A rod seal lies in an open pocket at the end of a small air cylinder, and something flat must keep it there.

- The pocket is 14 mm across, in the outer face of a cover that fills the 22 mm cylinder mouth.
- A 10 mm rod moves through the middle and must not touch the part.
- Outside lies a retaining ring with an inner edge of 18 mm. Cover and ring leave 1.2 mm between them at most.
- Cover and seal push outwards with 165 N at 0.6 MPa, about 45 N of it from the seal, and this force must reach the ring.
- Indoor air, some dust, light grease.
- 20,000 a year.

A flat ring does all of this. The cover's push passes straight through its rim into the retaining ring, so only the seal's 45 N bends it. One millimetre of steel is ample for that. The same 1 mm leaves 0.2 mm of end play, so the retaining ring always snaps home.

The outside is 21.8 mm, a loose fit in the 22 mm mouth. The hole is 10.8 mm, 0.4 mm clear of the rod all round, yet it still covers most of the seal's heel.

DC01 sheet is cheap and blanks cleanly. At 20,000 a year a compound die pays, and it cuts hole and rim in one stroke. Tumbling takes off the burr that could nick the seal, and blackening with a film of grease is enough against rust indoors.

The model, in CadQuery:

```python
"""Seal plate."""

import cadquery as cq

PLATE_D, PLATE_HOLE, PLATE_T = 21.8, 10.8, 1
outside = PLATE_D
hole = PLATE_HOLE
thickness = PLATE_T

result = (
    cq.Workplane("XY")
    .circle(outside / 2)
    .circle(hole / 2)
    .extrude(thickness)
)
```
